In a robot's elbow a toothed belt, HTD 5M and 9 mm wide, must turn a hollow tube 1.6 times slower than its 25-tooth motor pulley, at up to 3,000 rpm and 2.9 N m. Measured outward from the housing's rear wall, the belt runs at 17 mm, the tube's plain 41.97 mm seat ends at 22 mm, and a guard plate stands at 25 mm. Inward, the tube passes a 54 mm hole to a 6809 bearing (45 × 58 mm) whose inner ring starts at 4 mm and needs a shoulder; the motor pulley has a flange on the belt's outer side only. Yearly need: 300.

Forty teeth give the 1.6:1. The belt pulls with only 2.9 / 0.032 = 90 N, so 6061 aluminium is strong enough; anodising protects the teeth from wear. The pulley is turned and its grooves are milled, which suits 300 a year.

The toothed part is 10 mm wide for the 9 mm belt. One 67 mm flange stands on the wall's side. With the motor pulley's flange on the other side, the belt is held both ways and can still be slipped on.

A 58 mm hub carries two M5 set screws at 90°, and stops 1 mm short of the wall. From there a 49 mm neck enters the 54 mm hole and butts on the bearing's inner ring, clear of the outer one. The 42 mm bore slides onto the seat along its full 26 mm, which keeps the pulley true.

The model, in build123d:

```python
"""J4 pulley. z = 0 is the tube's outer end, 22 mm outside the housing's rear wall; z runs inward."""

import math
from typing import NamedTuple
from build123d import *

X = Vector(1, 0, 0)
Z = Vector(0, 0, 1)
PITCH = {3: 0.5, 4: 0.7, 5: 0.8, 6: 1, 8: 1.25, 10: 1.5, 16: 2, 30: 1, 34: 1}
TAP_DRILL = {3: 2.5, 4: 3.3, 5: 4.2, 6: 5, 8: 6.8, 10: 8.5}
LEAD_IN = 0.5
PRESS = 0.02
DRILL_CONE = math.radians(70)  # half the point of a drill


def polar(r, angle):
    return r * math.cos(math.radians(angle)), r * math.sin(math.radians(angle))


class Holes(NamedTuple):
    """A hole pattern that enters plane, which looks out of the metal. sink: a counterbore's diameter and height above plane.
    pointed: the drill's cone is a seat."""
    plane: Plane
    points: list
    d: float
    depth: float
    tapped: bool = False
    through: bool = True
    sink: tuple = ()
    screw: int = 0
    reamed: bool = False
    countersink: float = 0
    pointed: bool = False

    def taps(self, depth, gap=0, through=False):
        """The threads that these screws go into."""
        return Holes(self.plane.offset(-self.depth - gap), self.points, self.screw, depth, True, through, screw=self.screw)

    def within(self, place):
        """The same pattern in the frame of a piece that stands at place."""
        return self._replace(plane=Plane(Location(place).inverse() * self.plane.location))

    @property
    def seats(self):
        return [self.plane.location * Pos(*p) for p in self.points]

    @property
    def drilled(self):
        return self.depth + (3 * PITCH[self.d] if self.tapped and not self.through else 0)


def taps(plane, points, m, depth, through=False, sink=()):
    return Holes(plane, points, m, depth, True, through, sink, m)


class Servo(NamedTuple):
    """An AC servo with brake and absolute encoder; z runs from its flange face to its tail. plugs: their size, and how far each stands off."""
    frame: float
    spigot: tuple
    screws: tuple
    shaft: tuple
    key: tuple
    flange: float
    length: float
    cap: float
    plugs: tuple
    watts: float
    torque: float
    grams: float


REAR_X = 60
J4_BEARING, J4_BEARING_X = (45, 58, 7), REAR_X + 4  # 6809
BELT_PITCH = 5
CORD = 0.57
J4_TEETH = 40
TEETH_W, GROOVE_R, GROOVE_DEPTH, GROOVE_FLANK, GROOVE_EDGE = 10, 1.6, 2.16, 6, 0.45  # the groove H5M of ISO 13050


def pitch_r(teeth):
    return teeth * BELT_PITCH / 2 / math.pi


J4_BELT_X = 43
DRIVE_TUBE = (56, 48, 35, 16, 42)  # socket, shank, bore, depth of the socket, seat of the pulley
DRIVE_TUBE_END = J4_BELT_X - TEETH_W / 2


def turned(profile, plane=Plane.XY, mode=Mode.ADD):
    """Revolves (radius, z) points about the normal of plane."""
    section = Plane(plane.origin, x_dir=plane.x_dir, z_dir=-plane.y_dir)
    return revolve(Face(Wire.make_polygon([section.from_local_coords(p) for p in profile])), Axis(plane.origin, plane.z_dir), mode=mode)


def drill(h, over=1):
    """Cuts a hole pattern; threads are plain, at their major diameter."""
    r, end = h.d / 2, h.depth + (0.5 if h.through else 0)
    top = [(0, h.sink[1] + over), (h.sink[0] / 2, h.sink[1] + over), (h.sink[0] / 2, 0), (r, 0)] if h.sink else [(0, over), (r, over)]
    if h.countersink:
        top = [(0, over), (h.countersink / 2 + over, over), (r, r - h.countersink / 2)]
    pilot = [(TAP_DRILL[h.d] / 2, -end), (TAP_DRILL[h.d] / 2, -h.drilled), (0, -h.drilled)] if h.drilled > end else [(0, -end - h.pointed * r / math.tan(DRILL_CONE))]
    tool = turned([*top, (r, -end), *pilot], mode=Mode.PRIVATE)
    add([seat * tool for seat in h.seats], mode=Mode.SUBTRACT)


def outline(points, radius=0, plane=Plane.XY):
    """A polygon with round corners."""
    shape = Face(Wire.make_polygon(points))
    shape = shape if shape.normal_at().Z > 0 else Face(Wire.make_polygon(points[::-1]))
    return (shape.fillet_2d(radius, shape.vertices()) if radius else shape).moved(plane.location)


def oblong(w, h, radius=0, plane=Plane.XY, at=(0, 0)):
    return outline([(at[0] + i * w / 2, at[1] + j * h / 2) for i, j in ((-1, -1), (1, -1), (1, 1), (-1, 1))], radius, plane)


def disc(d, plane=Plane.XY, at=(0, 0)):
    return Face(Wire.make_circle(d / 2)).moved(plane.location * Pos(*at))


def chamfered(points, size=LEAD_IN):
    """A profile with its outer corners broken."""
    out = []
    for a, b, c in zip(points[-1:] + points[:-1], points, points[1:] + points[:1]):
        u, v = Vector(b) - Vector(a), Vector(c) - Vector(b)
        s = min(size, u.length / 2.5, v.length / 2.5)
        convex = u.cross(v).Z > 0.9 * u.length * v.length and b[0] > 0
        out += [tuple(Vector(b) - u.normalized() * s)[:2], tuple(Vector(b) + v.normalized() * s)[:2]] if convex else [b]
    return out


def stepped(outside, inside, size=LEAD_IN):
    """A profile from (diameter, from z, to z) steps, outside and inside; no inside steps: solid."""
    out = [(d / 2, z) for d, *ends in outside for z in ends]
    back = [(d / 2, z) for d, *ends in inside or [(0, outside[0][1], outside[-1][2])] for z in ends]
    return chamfered(out + back[::-1], size)


def set_screw(r, z, m, depth, angle=0):
    return taps(Plane((*polar(r, angle), z), z_dir=Vector(polar(1, angle))), [(0, 0)], m, depth, True)


def keyway(servo, z0, z1):
    width, top = servo.key
    extrude(oblong(top + 0.3, width, 0, Plane.XY.offset(z0), ((top + 0.3) / 2, 0)), z1 - z0, mode=Mode.SUBTRACT)


DRIVE_SEAT = (J4_BEARING[0] + PRESS, J4_BEARING_X - DRIVE_TUBE_END, J4_BEARING_X + J4_BEARING[2] - DRIVE_TUBE_END)


def tip_d(teeth):
    return round(2 * (pitch_r(teeth) - CORD), 2)


class Pulley(NamedTuple):
    """Teeth from z = 0, then a flange, then the hub's (diameter, to z) steps."""
    teeth: int
    hub: list
    inside: list
    servo: Servo = None
    screws: list = ()
    width: float = TEETH_W
    flange: float = 1

    @property
    def profile(self):
        ends = [self.width + self.flange] + [z for _, z in self.hub]
        steps = [(tip_d(self.teeth), 0, self.width), (round(tip_d(self.teeth) + 4.5), self.width, ends[0]), *[(d, a, b) for (d, b), a in zip(self.hub, ends)]]
        return stepped(steps, self.inside, 0.3)


J4_PULLEY = Pulley(J4_TEETH, [(58, 21), (49, DRIVE_SEAT[1])], [(DRIVE_TUBE[4], 0, DRIVE_SEAT[1])], None, [set_screw(29, 16, 5, 8.5, a) for a in (0, 90)])


def pulley_outline(teeth):
    """Round-bottomed grooves with sloping flanks and rounded edges; one lies on +x."""
    tip, edges = tip_d(teeth) / 2, []
    centre, flank = X * (tip - GROOVE_DEPTH + GROOVE_R), Vector(polar(1, GROOVE_FLANK))
    across = Z.cross(flank)
    line = centre + across * (GROOVE_R + GROOVE_EDGE)
    corner = line + flank * (math.sqrt((tip - GROOVE_EDGE) ** 2 - line.dot(across) ** 2) - line.dot(flank))
    crown = corner.normalized()
    side = [centre + across * GROOVE_R, corner - across * GROOVE_EDGE, corner + (crown - across).normalized() * GROOVE_EDGE, crown * tip]
    for k in range(teeth):
        at = lambda p, more=0: p.rotate(Axis.Z, 360 * (k + more) / teeth)
        a, b, c, e = (at(Vector(p.X, -p.Y)) for p in side)
        f, g, h, i = map(at, side)
        edges += [Edge.make_three_point_arc(e, c, b), Edge.make_line(b, a), Edge.make_three_point_arc(a, at(centre - X * GROOVE_R), f), Edge.make_line(f, g),
                  Edge.make_three_point_arc(g, h, i), Edge.make_three_point_arc(i, at(X * tip, 0.5), at(Vector(side[3].X, -side[3].Y), 1))]
    return Face(Wire(edges))


p = J4_PULLEY

with BuildPart() as wheel:
    turned(p.profile)
    extrude(disc(tip_d(p.teeth) + 1) - pulley_outline(p.teeth), p.width, dir=Z, mode=Mode.SUBTRACT)
    if p.servo:
        keyway(p.servo, 0, p.inside[-1][2])
    for holes in p.screws:
        drill(holes)

result = wheel.part
```
